- A blank plate that will carry the identification data of an industrial robot arm; marking is a separate job.
- It sits on a flat, raised pad on the elbow casting. The pad is 70 × 18 mm with 3 mm corner radii, and slants forward and to the left.
- The pad has no holes, and none may be drilled: the housing behind it is sealed.
- Nothing may stand out past the pad's edge, where slings and sleeves would catch.
- Workshop dust, splashes and wiping with cleaners. No load.
- One per arm, 1,000 a year.

With no holes allowed in the pad, the plate is glued, so it is a plain rectangle without screw holes. At 68 × 16 mm it leaves 1 mm of pad showing on every side. That takes up small errors in placing it and keeps its edge from overhanging.

It is 0.5 mm thick, so there is little edge for a sling to catch. The corners have a 2 mm radius, since a sharp corner is where a glued plate starts to lift.

Aluminium 6061 is laser cut from sheet, which needs no tool. Tumbling takes off the burr, which would otherwise hold the plate off its glue and scratch hands. Anodising then protects the face against cleaners and leaves a clean surface for the marking.

The part in FreeCAD (millimetres):

```python
"""Rating plate."""

import FreeCAD as App
import Part
from FreeCAD import Vector

RATING_PLATE = (68, 16, 0.5)

w, h, thick = RATING_PLATE
r = 2

piece = Part.makeBox(w, h, thick, Vector(-w / 2, -h / 2, 0))
corners = [e for e in piece.Edges if abs(e.CenterOfMass.z - thick / 2) < 1e-6]
piece = piece.makeFillet(r, corners)

result = piece
Part.show(result)
```
